A drone's camera pod tilts between two fixed ABS cheeks. We need the pivot that joins pod and cheek on each side: 400,000 a year. It goes in from outside, after the pod is in place, and stays for good.

Measure inward from the cheek's outer face. The cheek has a 5.0 mm through hole and is 3.05 mm thick. Its face is flat out to 13.4 mm diameter, except for a groove between 7.4 and 10.8 mm. The pod's bearing, 4.24 mm in bore, runs from 3.55 to 6.95 mm deep. At 5.35 mm it holds a rubber ring, 4 mm inside and 1 mm in cord, in a groove 5.6 mm in diameter; the ring must drag on the pivot so that the pod stays where it is set.

The pod weighs 7 g. Friction is about 5 mN m per side, and a nose-first bump of 0.06 J passes through both pivots. The outside is visible and gets touched.

ABS bonds to the ABS cheek with solvent, so the pivot needs no screw. A 13 mm head gives the joint a rim 1 mm wide, which lands on the flat outside the cheek's groove.

From the head a 4.9 mm shank fills the 5.0 mm hole and sets the axis. It ends level with the cheek's inner face. Beyond it a 4.0 mm trunnion runs 7 mm deep, through the pod's whole bearing, with 0.12 mm of radial play. The ring's 1 mm cord is squeezed to 0.8 mm on it, and that makes the friction.

The part is moulded in a simple two-plate tool parted at the rim. The head is a shell 1 mm thick, and a 2 mm core runs up the middle of the trunnion. That leaves its wall at 0.95 mm and lessens the sink on the visible face, but does not prevent it: the shank meets that 1 mm face with a wall of 1.5 mm, and about 0.6 mm is the most that leaves no mark. As drawn, a faint ring will show, so the tool needs a spark-eroded texture on the face, about VDI 30, to mask it. Small chamfers lead both steps in.

CAD program (CadQuery, mm):

```python
"""Pivot cap. Its axis is z, its rim lies on z = 0 and its trunnion points to -z."""

import cadquery as cq

WALL = 1.0
THIN = 0.9
CHEEK_X = (16.8, 19.8)
KNOB_D, KNOB_T, TRUNNION_D, KNOB_SEAT = 13, 2.4, 4, 5
ORING_X, ORING_CORD = 14.4, 1

seat_end, tip = CHEEK_X[0] - CHEEK_X[1], ORING_X - 0.7 * ORING_CORD - THIN - CHEEK_X[1]
r, shank = KNOB_D / 2, KNOB_SEAT / 2 - 0.05

cap = (
    cq.Workplane("XZ")
    .polyline([
        (0, KNOB_T), (r - 0.2, KNOB_T), (r, 0), (r - WALL, 0),
        (r - WALL - 0.1, KNOB_T - WALL), (shank, KNOB_T - WALL),
        (shank, seat_end + 0.3), (shank - 0.3, seat_end),
        (TRUNNION_D / 2, seat_end), (TRUNNION_D / 2, tip + 0.6),
        (TRUNNION_D / 2 - 0.3, tip), (1.05, tip),
        (0.95, KNOB_T - WALL), (0, KNOB_T - WALL),
    ])
    .close()
    .revolve(360, (0, 0, 0), (0, 1, 0))
    .faces(">Z")
    .edges("%CIRCLE")
    .fillet(0.6)
)

result = cap
```
